The front shield bolts a 1.5 kW servo motor to its machine and carries the shaft's front bearing. Datum: the machine's face, z = 0, running back into the motor.
- Machine: 130 mm square flange, spigot 110 h7 and 5 mm long, four 9 mm holes on a 145 mm circle at 45°. M8 bolts with 16 mm washers on the flange's back.
- Housing: joint at z = 12, bore 123 mm, register 6 mm, sealed by a 1.5 mm cord ring. It covers the flange's back except at the corners, where x and y both pass 42 mm and the radius passes 64 mm. Four M5 x 16 cap screws at (-58, 35) and its quarter turns must enter it by 11 mm, heads below z = 0.
- Bearing 25 x 52 x 15 from z = 7, with a 52 x 2 bore circlip behind it. A 25 x 1.2 shaft circlip, 33 mm across its lugs, turns in front of it and goes in from the front.
- Shaft seal 25 x 40 x 7 from z = -3.
- Winding ends reach forward to z = 22.9, outside radius 37.
- Loads: 735 N radial at the bearing, 240 N outward, 60 N inward, 14.3 N m.
- Wash-down; 20,000 a year.

Flange, spigot, register and two bores in one piece suit a die casting in A380. It is turned on both sides, with 0.5 mm left on the cast faces that are machined.

The bearing boss runs back to z = 29 inside the winding ends, which saves length. Outward thrust meets a shoulder at z = 7, inward thrust the circlip in its 55 mm groove. The seat is bored to 51.98 mm, so the outer ring is tight when cold. On 52 mm, aluminium outgrows steel by 0.0005 mm per kelvin, so the 0.02 mm is gone once the shield is 40 K warmer. The ring is then a sliding fit, which the belt's pull allows, as it always presses on the same side of the seat.

A 4.5 mm web joins boss and flange, with four ribs in front and six behind to carry the belt's pull.

The M5 heads sit in notches 7 mm deep at the flange's edges. That leaves 5 mm under each head, so a 16 mm screw enters the housing by 11 mm, and the head stays 2 mm below the machine's face.

The 12 mm flange would cast as a heavy lump, so it is cored out from behind, mostly where the housing covers it. Two 4.4 mm pockets by each M8 bolt lie outside the housing, open to the wash-down. Holes this narrow hold water by its surface tension, however the motor lies, so they must be filled flush with sealant. The pocket beside each M8 bolt is narrower, and the washer keeps its flat seat.

The part in build123d (millimetres):

```python
"""Front shield."""

import functools
import math
from build123d import *

FRAME = 130  # square of flange and housing
FLANGE_T, FLANGE_CORNER_D = 12, 165
MOUNT_PCD, MOUNT_HOLE = 145, 9  # four holes 9 on 145, as is usual on 130 mm servo motors
SPIGOT_D, SPIGOT_H = 109.98, 5  # 110 h7
TIE_X, TIE_Y = -58, 35  # one shield screw; the others follow at quarter turns
NOTCH_W, NOTCH_DEPTH = 11.5, 7
CHANNEL_R = 64
STOCK = 0.5  # on the cast faces that are machined
REGISTER_D, REGISTER_H, REGISTER_PLAY = 123, 6, 0.04
GLAND_W = 2
GLAND_DEPTH = 1.15
FRONT_BEARING, FRONT_BEARING_AT = (25, 52, 15), 7  # 6205
SEAL_AT = -3
UP = (Align.CENTER, Align.CENTER, Align.MIN)


def polar(radius, angle):
    return radius * math.cos(math.radians(angle)), radius * math.sin(math.radians(angle))


def turned(point, angle):
    return polar(math.hypot(*point), math.degrees(math.atan2(point[1], point[0])) + angle)


def span(middle, size):
    return middle - size / 2, middle + size / 2


TIES = [turned((TIE_X, TIE_Y), 90 * k) for k in range(4)]
MOUNTS = [polar(MOUNT_PCD / 2, 45 + 90 * k) for k in range(4)]


def ring(points):
    """A solid of revolution about z through (radius, z); a third number rounds that corner."""
    with BuildPart() as body:
        with BuildSketch(Plane.XZ) as section:
            Polygon(*[p[:2] for p in points], align=None)
            for p in points:
                if len(p) == 3:
                    fillet(section.vertices().sort_by_distance((p[0], p[1], 0))[0], p[2])
        revolve(axis=Axis.Z)
    return body.part


def block(x, y, z, pull="z", draft=0, radius=0):
    """A block over three spans. With draft it narrows from the first end of the span named by pull to the second."""
    spans, k = (x, y, z), "xyz".index(pull)
    across, along, rise = spans[(k + 1) % 3], spans[(k + 2) % 3], spans[k][1] - spans[k][0]
    origin = [spans[k][0] if i == k else sum(s) / 2 for i, s in enumerate(spans)]
    plane = Plane(origin, [i == (k + 1) % 3 for i in range(3)], [math.copysign(i == k, rise) for i in range(3)])
    with BuildPart() as body:
        with BuildSketch(plane) as foot:
            Rectangle(abs(across[1] - across[0]), abs(along[1] - along[0]))
            if radius:
                fillet(foot.vertices(), radius)
        extrude(amount=abs(rise), taper=draft)
    return body.part


def peg(at, way, d, length, draft=0):
    """A round post or hole from a point along a direction, which narrows by its draft."""
    with BuildPart() as body:
        with Locations(Plane(at, z_dir=way).location):
            if draft:
                Cone(d / 2, d / 2 - length * math.tan(math.radians(draft)), length, align=UP)
            else:
                Cylinder(d / 2, length, align=UP)
    return body.part


def register(face, way, d, height):
    """The turned outline of a spigot with its sealing ring's groove and lead-in, from the face that it stands on."""
    r, (near, far) = (d - REGISTER_PLAY) / 2, span(height / 2 - 0.2, GLAND_W)
    steps = [(r, 0), (r, near), (r - GLAND_DEPTH, near), (r - GLAND_DEPTH, far), (r, far), (r, height - 0.5), (r - 0.5, height)]
    return [(radius, face + way * z) for radius, z in steps]


FRONT_BOSS_END, FRONT_WEB, FRONT_THROAT = 29, (1.5, 6), 18
FRONT_SEAT_END = FRONT_BEARING_AT + FRONT_BEARING[2]
FRONT_SPIGOT = [(51, -SPIGOT_H), (SPIGOT_D / 2 - 0.5, -SPIGOT_H), (SPIGOT_D / 2, 0.5 - SPIGOT_H), (SPIGOT_D / 2, 0)]
FRONT_SEAL_BORE = [(20.4, SEAL_AT), (20, SEAL_AT + 1), (20, SEAL_AT + 7), (FRONT_THROAT, SEAL_AT + 7), (FRONT_THROAT, FRONT_WEB[1])]
FRONT_BEARING_BORE = [(26.6, FRONT_BOSS_END), (25.99, FRONT_BOSS_END - 1), (25.99, FRONT_BEARING_AT), (21.5, FRONT_BEARING_AT)]  # 52 N7
FRONT_CLIP_GROOVE = (27.5, FRONT_SEAT_END, FRONT_SEAT_END + 2.15)  # DIN 472, 52 x 2
FRONT_REGISTER = register(FLANGE_T, 1, REGISTER_D, REGISTER_H)


def front_shield_pockets():
    """The flange is cored out from behind, round the register. The housing covers all but two small pockets by each flange bolt."""
    back, depth = FLANGE_T + STOCK, 8
    with BuildPart() as pockets:
        with BuildSketch(Plane.XY.offset(back)):
            SlotArc(CenterArc((0, 0), 64.3, 110, 18), 3.4)
            with Locations(polar(64.3, 141.5)):
                Circle(3.4 / 2)
        extrude(amount=-depth, taper=3.5)
        with BuildSketch(Plane.XY.offset(back)):  # narrower beside the flange bolt, whose washer lies flat
            SlotArc(CenterArc((0, 0), CHANNEL_R - 0.9, 128, 13), 1.8)
        extrude(amount=-5.5, taper=3.5)
        add([peg((-TIE_Y, 58.3, back), (0, 0, -1), 8, depth + 0.5, 3.5), *[peg((x, y, back), (0, 0, -1), 4.4, depth, 3.5) for x, y in ((-60.2, 23.6), (-59.6, 45.4), (-44.6, 59.6))]])
    return [solid.rotate(Axis.Z, 90 * k) for solid in pockets.solids() for k in range(4)]


@functools.cache
def front_shield_casting():
    back, top, (floor, inner) = FLANGE_T + STOCK, FLANGE_T + REGISTER_H + STOCK, FRONT_WEB
    with BuildPart() as casting:
        with BuildSketch(Plane.XY.offset(back)) as flange:
            Rectangle(FRAME, FRAME)
            Circle(FLANGE_CORNER_D / 2, mode=Mode.INTERSECT)
            fillet(flange.vertices(), 5)
        extrude(amount=-back - STOCK, taper=1.3)
        add(peg((0, 0, -STOCK), (0, 0, 1), 118, back + STOCK), mode=Mode.SUBTRACT)
        add(ring([(19.7, SEAL_AT), (19.3, 3.5), (17.6, 3.5), (17.4, inner), (21.9, inner), (22, 7.5), (25, 7.5), (25.7, FRONT_BOSS_END), (30.4, FRONT_BOSS_END), (31.2, inner, 1.5), (58.2, inner, 1.5),
                  (58.8, top), (61.8, top), (62.1, back), (62.1, -STOCK), (55.6, -STOCK), (55.3, -SPIGOT_H - STOCK), (52, -SPIGOT_H - STOCK), (51.5, floor, 1.5), (27.5, floor, 1.5), (27, SEAL_AT, 1)]))
        with PolarLocations(0, 4, 45):
            add(block((26, 53), span(0, 3), (floor + 0.5, -1), "z", 8))
        with PolarLocations(0, 6):
            add(block((29, 60), span(0, 3.5), (inner - 0.5, 14), "z", 3))
        with PolarLocations(0, 4):  # notches for the heads of the shield screws
            add(block((TIE_X + NOTCH_W / 2, -FRAME / 2 - NOTCH_W), span(TIE_Y, NOTCH_W), (-STOCK, NOTCH_DEPTH), "z", 3, NOTCH_W / 2 - 0.2), mode=Mode.SUBTRACT)
        add(front_shield_pockets(), mode=Mode.SUBTRACT)
        add([peg((x, y, -STOCK), (0, 0, 1), MOUNT_HOLE - 0.4, back + STOCK, 2.7) for x, y in MOUNTS], mode=Mode.SUBTRACT)
    return casting.part


r, near, far = FRONT_CLIP_GROOVE
with BuildPart() as shield:
    add(front_shield_casting())
    add(ring([(51, -8), *FRONT_SPIGOT, (90, 0), (90, -8)]), mode=Mode.SUBTRACT)
    add(ring([(90, FLANGE_T), *FRONT_REGISTER, (56, FLANGE_T + REGISTER_H), (56, 20), (90, 20)]), mode=Mode.SUBTRACT)
    add(ring([(0, SEAL_AT), *FRONT_SEAL_BORE, (FRONT_THROAT, FRONT_BEARING_AT), *FRONT_BEARING_BORE[2::-1], (0, FRONT_BOSS_END)]), mode=Mode.SUBTRACT)
    add(peg((0, 0, near), (0, 0, 1), 2 * r, far - near), mode=Mode.SUBTRACT)
    with Locations(*MOUNTS):
        Hole(MOUNT_HOLE / 2)
    with Locations(*TIES):
        Hole(5.5 / 2)

result = shield.part
```
